Glass test tubes, 12 mm in diameter and 75 mm long, stand in a rack that moves under a row of dripping cartridges. The rack alone grips them too low. Please design a removable holder that keeps each tube upright.

Heights are from the rack's top face. Each place is a round pocket of 14.75 mm, 20 mm deep with a flat floor. From that floor a 12.5 mm hole goes on down to 39 mm, where the tube rests, so its mouth is 36 mm above the rack. Places are 15.4 mm apart along the row, and every one is filled. Across the row there is 24 mm of room.

The tube's mouth must stay within 3 mm of the pocket's axis, and at least 7 mm of glass must remain free to grip. Solvents will drip on the holder. One robot takes 120, and we build twenty robots a year.

With 2,400 a year of one small shape, a simple mould pays, and polypropylene withstands the drips. The holder is a sleeve 47 mm long. It stands on the pocket's floor, rises 27 mm above the rack and leaves 9 mm of glass to grip.

Inside and outside both taper by 0.55°, so the core and the cavity release while the wall stays an even 0.9 mm. The bore is 12.3 mm at the bottom and 13.2 mm at the top. Outside it grows from 14.1 to 15.0 mm, and measures 14.5 mm where it leaves the 14.75 mm pocket. With all the play taken up one way, the tube's mouth leans about 1.3 mm.

A flange 1 mm thick stiffens the thin top edge. Along the row it is 15.2 mm wide, which leaves 0.2 mm between neighbours. Across the row, where there is room, it runs out into two rounded ears 18 mm apart over their tips, for pulling the holder out.

The model, in CadQuery:

```python
"""Tube holder. It stands on z = 0, the pocket's floor, 20 mm below the rack's top face; the row runs along y."""

import math
import cadquery as cq

SLEEVE_L, SLEEVE_BORE, SLEEVE_WALL, SLEEVE_EARS, SLEEVE_FLANGE_T, DRAFT = 47, 12.3, 0.9, 18, 1, 0.55

low, flare = SLEEVE_BORE / 2, SLEEVE_L * math.tan(math.radians(DRAFT))
top = low + flare + SLEEVE_WALL

ears = (
    cq.Workplane("XY", origin=(0, 0, SLEEVE_L))
    .polyline([(SLEEVE_EARS / 2 + 0.5, 0), (4, top + 0.1), (-4, top + 0.1), (-SLEEVE_EARS / 2 - 0.5, 0), (-4, -top - 0.1), (4, -top - 0.1)])
    .close()
    .extrude(-SLEEVE_FLANGE_T)
    .edges("|Z")
    .fillet(2)
)
bore = (
    cq.Workplane("XZ")
    .polyline([(0, 0), (low, 0), (low + flare, SLEEVE_L), (0, SLEEVE_L)])
    .close()
    .revolve(360, (0, 0, 0), (0, 1, 0))
)
holder = (
    cq.Workplane("XZ")
    .polyline([(0, 0), (low + SLEEVE_WALL, 0), (top, SLEEVE_L), (0, SLEEVE_L)])
    .close()
    .revolve(360, (0, 0, 0), (0, 1, 0))
    .union(ears)
    .cut(bore)
)

result = holder
```
